Inside a servo motor's encoder, this part holds a circuit board with an optical detector over a turning glass disc. Heights are from the rear face of the bearing bracket. The bracket has a 10.8 mm bore on the shaft's axis, a 1.25 mm hole, 1.2 mm deep, at 0° on a 17.8 mm circle, and tapped M1.6 holes at 30°, 150° and 270° on that circle. The disc is 13.6 mm across, from 2.7 to 3.4 mm high, on a hub 7.8 mm across. The detector hangs 0.9 mm below the board, must stay 1.3 to 2.3 mm from the disc, and may sit 0.4 mm off its tracks. The board, 21 mm across, has 1.25 mm holes at 0° and 180° and screw slots at 90°, 210° and 330°, all on the same circle. A cover leaves 21.6 mm of room, and stray light at the disc's rim should be reduced. 20,000 a year.

Posts, pegs and a centring spigot in one small part call for a zinc die casting, which needs only its screw holes drilled and tapped.

The base is a ring, 21.4 mm across and 2.2 mm thick, with an 8.6 mm hole that clears the hub by 0.4 mm. Three posts, 3.9 mm tall, put the board at 6.1 mm, so the detector stands 1.8 mm from the disc, in the middle of its range.

Sideways, a 10.7 mm spigot centres the carrier within 0.05 mm, and two 1.2 mm pegs centre the board within 0.025 mm. Together they use less than a fifth of the 0.4 mm allowed. A third peg underneath sets the angle on the bracket.

The posts are 3.3 mm at the foot and clear the disc by 0.45 mm. Each is joined to a curved wall, 1.6 mm high, which braces it; together the three walls screen a third of the disc's rim. The three 1.8 mm holes for the bracket's screws lie between the posts.

CAD program (build123d, mm):

```python
"""Optics carrier."""

import math
from build123d import *

EDGE = 0.3  # lead-in chamfers
HOLE_CHAMFER = 0.2
M16, M16_CLEAR = 1.6, 1.8
SHOULDER_D = 10.8  # the bracket's bore, which takes the spigot
INNER_PCD, INNER_ANGLES = 17.8, (30, 150, 270)  # the bracket's tapped holes; posts and pegs share their circle
CARRIER_D, CARRIER_ID, CARRIER_T, CARRIER_SPIGOT_H = 21.4, 8.6, 2.2, 1.2
POST_ANGLES, POST_D, POST_H = (90, 210, 330), 3.3, 3.9
PEG_ANGLES = (0, 180)
PEG_POST_D = 2.4
PEG_D = 1.2
PEG_H = 0.9
SHROUD_SPAN, SHROUD_ARC, SHROUD_H = (7.5, 8.5), 40, 1.6
CARRIER_DRAFT, CARRIER_PLAY = 1.5, 0.1
ON_BASE = (Align.CENTER, Align.CENTER, Align.MIN)
FLIPPED = Rot(180, 0, 0)


def polar(radius, angle):
    return radius * math.cos(math.radians(angle)), radius * math.sin(math.radians(angle))


def on_circle(diameter, angles):
    return [polar(diameter / 2, angle) for angle in angles]


def half_section(points):
    """The section of a round piece, from (diameter, z) pairs."""
    with BuildSketch(Plane.XZ) as section:
        Polygon(*[(d / 2, z) for d, z in points], align=None)
    return section.sketch


def sector(span, arc, angle=0):
    """A piece of a ring between two radii, centred on an angle."""
    with BuildSketch() as piece:
        Circle(span[1])
        Circle(span[0], mode=Mode.SUBTRACT)
        Polygon((0, 0), *[polar(2 * span[1], angle + k * arc / 2) for k in (-1, 0, 1)], align=None, mode=Mode.INTERSECT)
    return piece.sketch


INNER_HOLES = on_circle(INNER_PCD, INNER_ANGLES)
POSTS = on_circle(INNER_PCD, POST_ANGLES)
PEGS = on_circle(INNER_PCD, PEG_ANGLES)


def carrier_casting():
    """The carrier before its holes are drilled."""
    spigot, lean = SHOULDER_D - CARRIER_PLAY, 2 * CARRIER_T * math.tan(math.radians(CARRIER_DRAFT))
    with BuildPart() as casting:
        revolve(half_section([(CARRIER_ID + lean / 2, -CARRIER_SPIGOT_H), (spigot - EDGE, -CARRIER_SPIGOT_H), (spigot - lean / 2, EDGE - CARRIER_SPIGOT_H), (spigot, 0),
                              (CARRIER_D, 0), (CARRIER_D - lean, CARRIER_T), (CARRIER_ID + lean, CARRIER_T), (CARRIER_ID, 0)]), Axis.Z)
        for angle in POST_ANGLES:  # screens the disc's rim from stray light, and braces the post
            extrude(Pos(0, 0, CARRIER_T) * sector(SHROUD_SPAN, SHROUD_ARC, angle), SHROUD_H)
        with Locations(*[(*post, CARRIER_T) for post in POSTS]):
            Cone(POST_D / 2, (POST_D - 2 * lean) / 2, POST_H, align=ON_BASE)
        with Locations(*[(*peg, CARRIER_T) for peg in PEGS]):
            Cone(PEG_POST_D / 2, (PEG_POST_D - 2 * lean) / 2, POST_H, align=ON_BASE)
        with Locations(*[(*peg, CARRIER_T + POST_H) for peg in PEGS], Pos(*PEGS[0]) * FLIPPED):
            Cylinder(PEG_D / 2, PEG_H - HOLE_CHAMFER, align=ON_BASE)
            with Locations((0, 0, PEG_H - HOLE_CHAMFER)):
                Cone(PEG_D / 2, PEG_D / 2 - HOLE_CHAMFER, HOLE_CHAMFER, align=ON_BASE)
    return casting.part


with BuildPart() as carrier:
    add(carrier_casting())
    with Locations(*POSTS):
        Hole(M16 / 2)
    with Locations(*INNER_HOLES):
        Hole(M16_CLEAR / 2)

result = carrier.part
```
